The last gear of a small robot's gearmotor must turn the wheel with 0.104 N·m when stalled and carry 39 N at the tread, 28.8 mm along its axis from the case's seam, from which all heights here are measured. A 15-tooth nylon gear (module 0.5, shift 0.2, heights 5.1 to 8.4, 11.2 mm away) drives it at 2:1, the greased case wall from 8.6 to 9.9 has a 5.65 mm bore for its shaft, and a loose gear 8.7 mm across ends at 5.45 below it. The wheel needs a 5.4 mm shaft with flats 3.7 mm apart from 11 to 19, and a hardened 2 mm rod, its shank plain in this part and reduced to 1.9 (knurled to 1.94) over its last 3.2 mm, enters from below and ends at 17; the yearly need is 20,000.

Gear and half shaft are one acetal moulding, so the wheel's torque passes through no joint inside the gearbox. Acetal also runs well in the case's bore and against the nylon driver.

A ratio of 2:1 from 15 teeth gives 30. The stalled load is 104/7.5 = 13.9 N on 2.65 mm of face, about 33 MPa at the root.

A collar 8 mm across stands 0.2 mm above the gear and takes the thrust, with 0.15 mm of play to the case wall. Beyond the wall the shaft steps to the two flats, and the shoulder at 11 stops the wheel.

The steel rod carries much of the bending. Its hole is 1.98 mm, then 1.88 mm for the tip, so both the shank and the knurl grip. It narrows to about 1.2 mm at 17, where the rod stops, and is cored on to the shaft's end.

The gate sits in a dimple under the web, and its pip clears the loose gear.

The part in build123d (millimetres):

```python
"""Output gear. The last gear, in one with the half shaft that carries the wheel."""

import math
from build123d import *

SHAFT_D, SHAFT_AF, FLAT_LEN = 5.4, 3.7, 8  # TT gearmotor shaft
OUTER_END = 19
SHAFT_TAPER = 0.15
GRIP = 0.02
PIN_D = 2
PIN_CHAMFER = 0.2
BORE_LEAD = 0.3
ROD_Z = (-8, 17)
ROD_TIP_D = 1.9
ROD_TIP_LEN = 3.2
GATE_D, GATE_R, DIMPLE = 0.8, 5, (2, 0.4)  # pin gate on a gear's web, and the dimple that it breaks off in
MODULE, PRESSURE, BACKLASH = 0.5, math.radians(20), 0.1
WHEEL_2 = 30
STEP_SHIFT = 0.2
OUTPUT_Z = (5.6, 8.25, 8.45)
COLLAR_D = 8
ON_FLOOR = (Align.CENTER, Align.CENTER, Align.MIN)
HANGING = (Align.CENTER, Align.CENTER, Align.MAX)


def polar(radius, degrees):
    return radius * math.cos(math.radians(degrees)), radius * math.sin(math.radians(degrees))


def half_tooth(teeth, shift, radius):
    """Half the angle that an involute tooth takes up at that radius, in radians."""
    involute = lambda a: math.tan(a) - a
    base = MODULE * teeth / 2 * math.cos(PRESSURE)
    thick = MODULE * (math.pi / 2 + 2 * shift * math.tan(PRESSURE)) - BACKLASH / 2
    return thick / (MODULE * teeth) + involute(PRESSURE) - involute(math.acos(min(base / radius, 1)))


def gear(teeth, shift, z, tip=None, turn=0):
    """An involute spur gear's section at height z, with a tooth at the angle turn."""
    pitch = MODULE * teeth / 2
    root, tip = pitch + MODULE * (shift - 1.25), tip or pitch + MODULE * (shift + 1)
    foot = root + 0.2 * MODULE  # the rounded root ends here
    start = max(foot, pitch * math.cos(PRESSURE))
    radii = [start + (tip - start) * f for f in (0, 0.4, 1)]
    half = [math.degrees(half_tooth(teeth, shift, r)) for r in radii]
    with BuildSketch(Plane.XY.offset(z)) as sketch:
        with BuildLine():
            for k in range(teeth):
                at = turn + k * 360 / teeth
                for way in (1, -1):
                    ThreePointArc(*[polar(r, at + way * a) for r, a in zip(radii, half)])
                    if start > foot:
                        Line(polar(foot, at + way * half[0]), polar(start, at + way * half[0]))
                Line(polar(tip, at - half[-1]), polar(tip, at + half[-1]))
                ThreePointArc(polar(foot, at + half[0]), polar(root, at + 180 / teeth), polar(foot, at + 360 / teeth - half[0]))
        make_face()
    return sketch.sketch


def gate_dimple(face):
    """A dimple in the underside of a web, round the pip that the pin gate leaves below the face."""
    r, deep = DIMPLE[0] / 2, DIMPLE[1]
    with BuildPart() as dimple:
        with Locations((GATE_R, 0, face)):
            Cone(r + deep / 2, r, deep, align=ON_FLOOR)
        with Locations((GATE_R, 0, face + deep)):
            Cylinder(GATE_D / 2, deep - 0.1, align=HANGING, mode=Mode.SUBTRACT)
    return dimple.part


def rod_seat(mouth, floor, tip=False):
    """The hole that grips the axle rod, with its lead-in, stepped if it takes the rod's tip; the rod stops on its floor."""
    r, small, way = (PIN_D - GRIP) / 2, (ROD_TIP_D - GRIP) / 2, math.copysign(1, floor - mouth)
    end = [(r, floor - ROD_TIP_LEN), (small, floor - ROD_TIP_LEN + PIN_CHAMFER), (small, floor)] if tip else [(r, floor)]
    with BuildPart() as seat:
        with BuildSketch(Plane.XZ):
            Polygon((0, mouth), (r + BORE_LEAD, mouth), (r, mouth + way * BORE_LEAD), *end, (0, floor))
        revolve(axis=Axis.Z)
    return seat.part


def shaft_end(collar, end, core):
    """A half shaft from its collar outward: journal, two parallel flats and a cored tip. Its round faces are drafted."""
    way, r = math.copysign(1, end - collar), SHAFT_D / 2
    shoulder = end - way * FLAT_LEN
    with BuildPart() as stub:
        with BuildSketch(Plane.XZ):
            Polygon((0, collar), (r + 0.03, collar), (r, shoulder), (r - SHAFT_TAPER / 2, end - way * 0.3), (r - 0.4, end), (core / 2, end), (core / 2 - 0.1, end - way * 5), (0, end - way * 5))
        revolve(axis=Axis.Z)
        with BuildSketch(Plane.YZ):
            flat = SHAFT_AF / 2
            Polygon((flat, shoulder), (SHAFT_D, shoulder), (SHAFT_D, end), (flat - 0.3, end), (flat, end - way * 0.3))
            mirror(about=Plane.YZ)
        extrude(amount=SHAFT_D, both=True, mode=Mode.SUBTRACT)
    return stub.part


bottom, top, collar = OUTPUT_Z
with BuildPart() as output:
    extrude(gear(WHEEL_2, -STEP_SHIFT, bottom), top - bottom, dir=(0, 0, 1))
    with Locations((0, 0, top)):
        Cylinder(COLLAR_D / 2, collar - top, align=ON_FLOOR)
    add(shaft_end(collar, OUTER_END, 1.3))
    add(rod_seat(bottom, ROD_Z[1], tip=True), mode=Mode.SUBTRACT)
    add(gate_dimple(bottom), mode=Mode.SUBTRACT)

result = output.part
```
